- Pivot for the pawl through which a charging gear drives a breaker's camshaft.
- Datum: the gear's face on the pawl's side.
- Gear: 14 mm thick here, with a ground 8 mm through hole; nothing may stand out at its back.
- Pawl: 8 mm thick, hardened, ground bore of 8 mm; it starts 0.2 mm from the gear's face and swings by 24°.
- The pawl must stay on, yet come off for service.
- Load: 1.9 kN across the pivot, at the middle of the pawl.
- 10,000 charges, lightly greased.
- 1,200 a year.

The pawl overhangs, so bending decides. With 1.9 kN acting 4.7 mm from where the press seat begins, a journal of 7.95 mm sees about 180 MPa. Heat-treated 42CrMo4 bar bears that as it comes, so the stud is only turned and blackened.

The seat is 8.04 mm across for a press fit, and fills 13.5 mm of the hole, flush with the back. A 0.5 mm chamfer starts it straight. A short taper leads from the seat to the thinner journal.

A groove for a DIN 6799 clip begins 8.4 mm from the gear's face. That leaves the pawl 0.2 mm of play on each side and lets it come off with the clip. The groove lies beyond the pawl, where the stud no longer bends.

The part in CadQuery (millimetres):

```python
"""Drive stud."""

import cadquery as cq

GEAR_W = 14
DRIVE_STUD_D = 8
DRIVE_PAWL_T = 8
PIN_PLAY = 0.05
LEAD_IN = 0.5
CLIPS = {8: (6, 12, 0.7), 10: (8, 16, 1), 12: (9, 18.5, 1.1), 16: (12, 23, 1.3)}  # DIN 6799 by shaft: groove, outside, thickness

DRIVE_GRIP = DRIVE_PAWL_T + 0.4

groove, _, clip = CLIPS[DRIVE_STUD_D]
seat_r = (DRIVE_STUD_D + 0.04) / 2
journal_r = (DRIVE_STUD_D - PIN_PLAY) / 2
groove_end = DRIVE_GRIP + clip + 0.05
top = DRIVE_GRIP + clip + 1.5

stud = (
    cq.Workplane("XZ")
    .polyline([
        (0, -GEAR_W),
        (seat_r - LEAD_IN, -GEAR_W),
        (seat_r, -GEAR_W + LEAD_IN),
        (seat_r, -LEAD_IN),
        (journal_r, 0),
        (journal_r, DRIVE_GRIP),
        (groove / 2, DRIVE_GRIP),
        (groove / 2, groove_end),
        (journal_r, groove_end),
        (journal_r, top - LEAD_IN),
        (journal_r - LEAD_IN, top),
        (0, top),
    ])
    .close()
    .revolve(360, (0, 0, 0), (0, 1, 0))
)

result = stud
```
